Each outrigger float of a survey boat has a thruster under its thin 2 mm shell, and two cross-members per float must carry the thruster's loads to the arm above; that makes 400 a year. Above the keel line, the thruster's backing plate, 72 mm wide, has its top at z 121 mm, the arm's underside is at z 160, and between them the shell's inner walls stand about 97 mm apart at the bottom and 104 at the top. The worst case is 200 N sideways at z 2, of which the nearer member takes up to two thirds, in a space that may get wet.

The push acts 119 mm below the plate's top, so it makes 24 N m, of which up to 16 N m falls on one frame. Screws would need holes in a shell that has to stay tight, so the joint is bonded on all four sides, and the bond's area sets the thickness. At 12 mm, the strip on the 72 mm plate has a modulus of 12 x 72² / 6 = 10,400 mm³ and sees about 1.5 MPa, even if the walls help nothing.

ABS sheet bonds well to the plastic shell and can't corrode. It is routed flat, with no tool to pay for. The outline is the float's inner section, brought in by 0.5 mm on all four sides for the adhesive and cut off square at z 121.5 and z 159.5, so the piece is 38 mm high. At the full 39 mm, and as wide as the shell inside, it would fill the space exactly and leave the adhesive no room: it would jam between the walls or hold the arm off the shell. It stays solid: a window would save a few grams and take away the path from plate to arm.

The part in CadQuery (millimetres):

```python
"""Float frame. It stands on the thruster's plate and is bonded to it, to both walls and to the arm. Drawn lying flat: x runs across the float, y up from the keel line, z along the boat."""

import math
import cadquery as cq

FLOAT_WALL = 2
TUNNEL_Z = 111
FLOAT_TOP = 165
FLOAT_HALF = 60
ARM_THICK = 5
FLOAT_RIM = FLOAT_TOP - ARM_THICK
FLOAT_SECTION = ((54, FLOAT_RIM), (52, 122), (45, TUNNEL_Z))  # the float's outside at the frame, from the rim down
PLATE_THICK = 8
FRAME_THICK = 12
BOND = 0.5  # room for the adhesive, on all four sides

inset = FLOAT_WALL + BOND
floor = TUNNEL_Z + FLOAT_WALL + PLATE_THICK + BOND

rim, corner, bottom = (cq.Vector(*point) for point in FLOAT_SECTION)
top = rim + (rim - corner) * 0.5  # the sides run on past the rim, which is trimmed below

# the blend takes up 0.46 of the short side below the corner
reach = 0.46 * (bottom - corner).Length
turn = (corner - rim).getAngle(bottom - corner)
blend_radius = reach / math.tan(turn / 2) - inset

half = [(p.x, p.y) for p in (bottom, corner, top)]
room = (
    cq.Workplane("XY")
    .polyline(half + [(-x, y) for x, y in reversed(half)])
    .close()
    .offset2D(-inset)
    .extrude(FRAME_THICK)
    .edges("|Z")
    .edges(">>Y[1]")
    .fillet(blend_radius)
)

frame = room.intersect(
    cq.Workplane("XY", origin=(0, floor, 0)).box(
        4 * FLOAT_HALF, FLOAT_RIM - BOND - floor, FRAME_THICK, centered=(True, False, False)
    )
)

result = frame
```
